- Seals and anchors the flat lead where it leaves a servo's case, to IP67, and guards it against sharp bending.
- Datum: the case's outer end face, x = 0, outward positive; the seam between the case's two halves, z = 0.
- Upper half: aluminium wall 1.5 mm thick, with a notch 6.2 mm wide and 2.8 mm high, open at the seam.
- Lower half: plastic wall 1.7 mm thick, closing the notch from below. The seam's O-ring runs in its top, under the notch too: 0.6 mm cord in a groove 0.9 mm wide and 0.45 mm deep, from x -0.4 to -1.3.
- Behind both walls: a circuit board's edge at x -2.7, just below the seam. Slanting screw corners start 3.5 mm either side of the middle in the upper half and 2.8 mm in the lower.
- Lead: three cores side by side, each 1.45 mm, centred at z 1.4. It is bonded in place.
- Outside: free to x 10.
- Pulls on the lead must not reach its solder joints. Water, mud, grease.
- 20,000 a year.

The seal has to close on four sides at once when the case is screwed together, so the neck is 0.15 mm oversize all round: 6.5 x 3.1 mm in the notch. Nitrile rubber gives way to that squeeze and stands grease.

A pull on the lead must end in the case. Behind the upper wall an inner flange, 8.6 mm wide, bears on the aluminium. A tongue reaches 1.2 mm down behind the lower wall. Both are trimmed to the slanting screw corners and end at the board's edge. Outside, a flange 7.6 x 4.6 mm and 1 mm thick covers the notch.

The bore follows the flat lead: three 1.3 mm holes joined by a slot, each 0.15 mm tighter than its core. A sleeve tapers from 6.8 x 4.0 to 6.0 x 3.1 mm and ends 5.6 mm out, so the bend starts gradually.

It is compression moulded in two halves round a core that draws out endways. The neck is 2.0 mm long, so that it runs into the tongue. At 1.65 mm, a slit only 0.05 mm wide and 0.15 mm deep would part the neck's underside from the tongue, too fine for a mould to form.

CAD program (build123d, mm):

```python
"""Grommet. The lead runs along x; the case's end face lies on x = 0.

z = 0 is the middle of the lead, 1.4 above the seam. The band is the case's upper half here, the bottom cover its lower half.
BAND_Z (the seam) and LEAD_Z are heights above the case's underside; ANCHOR_X and SLEEVE_END_X count from the case's middle.
"""

import math
from build123d import *

LENGTH = 40.8
WIDTH = 20.2
BAND_Z = 4.5
WALL = 1.5
ROOM_L, ROOM_W, ROOM_FILLET = LENGTH - 2 * WALL, WIDTH - 2 * WALL, 2.2
LUG, BOTTOM_LUG = 5.1, 5.7  # legs of the corners that take the case screws
BOTTOM_THICKER = 0.2  # the bottom cover's wall is so much thicker, for its groove
WIRE_D = 1.45
LEAD_Z = 5.9
NOTCH_W, NOTCH_H, GROMMET_SQUEEZE, FLANGE_T, FLANGE_OUT = 6.2, 2.8, 0.15, 1.0, 0.7
NECK_L = 2.0  # runs into the tongue over its whole width, so that no slit parts them
ANCHOR_T, ANCHOR_W, ANCHOR_OUT, TONGUE_W, TONGUE_H = 1.2, 8.6, 1.5, 6.0, 1.2  # the inner flange, and its tongue behind the bottom cover's wall
ANCHOR_X = ROOM_L / 2 - ANCHOR_T
LEAD_GRIP, LEAD_WEB = 0.15, 0.5  # the grommet's bore is tighter than the flat lead, at its cores and between them
SLEEVE_END_X, SLEEVE_ROOT, SLEEVE_TIP = 26.0, (6.8, 4.0), (6.0, 3.1)


def room_outline(lug, inset=0.0):
    """The inside of the case, its corners cut off by the screw lugs."""
    with BuildSketch() as outline:
        Rectangle(ROOM_L - 2 * inset, ROOM_W - 2 * inset)
        chamfer(outline.vertices(), lug - inset * (2 - math.sqrt(2)))
        fillet(outline.vertices(), ROOM_FILLET - inset)
    return outline.sketch


def bottom_room():
    return room_outline(BOTTOM_LUG, BOTTOM_THICKER)


def lead_outline():
    with BuildSketch() as outline:
        with GridLocations(WIRE_D, 0, 3, 1):
            Circle((WIRE_D - LEAD_GRIP) / 2)
        Rectangle(2 * WIRE_D, LEAD_WEB)
    return outline.sketch


across = lambda x: Plane.YZ.offset(x)
seam, band_room, cover_room = Plane((-LENGTH / 2, 0, BAND_Z - LEAD_Z)), room_outline(LUG), bottom_room()
with BuildPart() as grommet:
    with BuildSketch(across(FLANGE_T)):
        SlotOverall(*SLEEVE_ROOT)
    with BuildSketch(across(SLEEVE_END_X - LENGTH / 2)):
        SlotOverall(*SLEEVE_TIP)
    loft()
    with BuildSketch(across(0)):
        RectangleRounded(NOTCH_W + 2 * FLANGE_OUT, NOTCH_H + 2 * FLANGE_OUT + 0.4, 1)
    extrude(amount=FLANGE_T)
    with BuildSketch(across(0)):  # the neck, squeezed between the band's notch and the bottom cover
        Rectangle(NOTCH_W + 2 * GROMMET_SQUEEZE, NOTCH_H + 2 * GROMMET_SQUEEZE)
    extrude(amount=-NECK_L)
    for room, width, height in ((band_room, ANCHOR_W, NOTCH_H + ANCHOR_OUT), (cover_room, TONGUE_W, -TONGUE_H)):  # inner flange and tongue lie against the walls
        with BuildSketch(seam):
            add(room)
            with Locations((ANCHOR_X, 0)):
                Rectangle(2 * ANCHOR_T, width, align=(Align.MIN, Align.CENTER), mode=Mode.INTERSECT)
        extrude(amount=height)
    with BuildSketch(across(-WALL - ANCHOR_T)):
        add(lead_outline())
    extrude(amount=SLEEVE_END_X, mode=Mode.SUBTRACT)

result = grommet.part
```
